We need the metal core of a driven wheel for a rail-running robot. A polyurethane tread, 130 mm across and 20 wide, is moulded onto it and must never creep or peel off.

Datum is the hub's end face, with outboard as plus. The hub is 61.95 mm in diameter and has five M5 threads, 12 deep, on a 50 mm circle. In its middle a washer of 22 mm and a screw head stand still while the wheel turns; they reach +5.3. The tread's middle lies at +2. A fixed cover ends at −12, and the next robot's lane begins at +14.5.

Each wheel carries up to 1,000 N and 12 N m, with frequent starts and stops. Wheels must come off from outside. Yearly need: 32,000.

Turning from 6061-T6 gives a true seat and tread in one light part, worked from both sides.

A 62 mm recess, 8 mm deep, centres the disc on the hub, so the screws do not have to carry the wheel load. Five countersunk M5 screws hold it from outside. The 12 N m puts only 12 / 0.025 / 5 = 96 N on each. Their heads sit in a dish 1.5 mm below the side face. In the middle, a pocket of 26 mm, 6.5 deep, clears the standing screw head by 1.2 mm and leaves 4 mm of metal outside it, round a 7 mm centre hole.

The tread is locked by shape as well as by bond. A rib of 115 mm, 10 wide, stands up from the 96 mm body, and polyurethane flows down both its sides. Ten 4.5 mm holes through the rib join the two sides, so the tread can neither turn nor peel off. Over the rib, 7.5 mm of polyurethane remains.

The part in FreeCAD (millimetres):

```python
"""Wheel disc. Z is its axis and points outboard; the hub's end face lies at z = 39."""

import FreeCAD as App
import Part
from FreeCAD import Vector
from math import cos, radians, sin

WHEEL_W = 20
DISC_D = 96
DISH_D = 78
DISH = 1.5
RIB_D, RIB_W, PEG_D, PEG_PCD, PEGS = 115, 10, 4.5, 105, 10  # the tread is moulded round this rib and through its holes
WHEEL_PCD, WHEEL_SCREWS, EYE_D = 50, 5, 7
OVERHANG = 41  # from z = 0 to the middle of the tread
WHEEL_IN, WHEEL_OUT = OVERHANG - WHEEL_W / 2, OVERHANG + WHEEL_W / 2
CLEAR = {3: 3.4, 4: 4.5, 5: 5.5, 6: 6.6, 8: 9}
COUNTERSINK = 11.2
HUB_OUT = 39
HUB_D = 62
DISC_FRONT = [(DISC_D / 2, WHEEL_OUT), (DISC_D / 2, OVERHANG + RIB_W / 2), (RIB_D / 2, OVERHANG + RIB_W / 2)]
DISC_DISH = [(DISH_D / 2 + DISH, WHEEL_OUT), (DISH_D / 2, WHEEL_OUT - DISH), (EYE_D / 2, WHEEL_OUT - DISH)]
DISC_BACK = [(DISC_D / 2, WHEEL_IN), (DISC_D / 2, OVERHANG - RIB_W / 2), (RIB_D / 2, OVERHANG - RIB_W / 2)]
DISC_SEAT = [(HUB_D / 2 + 0.5, WHEEL_IN), (HUB_D / 2, WHEEL_IN + 0.5), (HUB_D / 2, HUB_OUT), (13, HUB_OUT), (13, HUB_OUT + 6.5), (EYE_D / 2, HUB_OUT + 6.5)]


def section(*runs):
    """Half the section of a round piece, through points (radius, z)."""
    points = [Vector(r, 0, z) for run in runs for r, z in run]
    return Part.Face(Part.makePolygon(points + points[:1]))


def polar(r, angle):
    return r * cos(radians(angle)), r * sin(radians(angle))


def ring(pcd, count, start=0):
    return [polar(pcd / 2, start + 360 * k / count) for k in range(count)]


def countersunk_hole(x, y, top, d, head_d):
    """Cutter for a 90 degree countersunk hole, from the top down to the inboard side."""
    sink = (head_d - d) / 2
    shank = Part.makeCylinder(d / 2, top - sink - WHEEL_IN, Vector(x, y, WHEEL_IN))
    head = Part.makeCone(d / 2, head_d / 2, sink, Vector(x, y, top - sink))
    return shank.fuse(head)


part = section(DISC_FRONT, DISC_BACK[::-1], DISC_SEAT, DISC_DISH[::-1]).revolve(Vector(0, 0, 0), Vector(0, 0, 1), 360)
screws = [countersunk_hole(x, y, WHEEL_OUT - DISH, CLEAR[5], COUNTERSINK) for x, y in ring(WHEEL_PCD, WHEEL_SCREWS)]
pegs = [Part.makeCylinder(PEG_D / 2, WHEEL_W, Vector(x, y, WHEEL_IN)) for x, y in ring(PEG_PCD, PEGS)]

result = part.cut(screws + pegs)
Part.show(result)
```
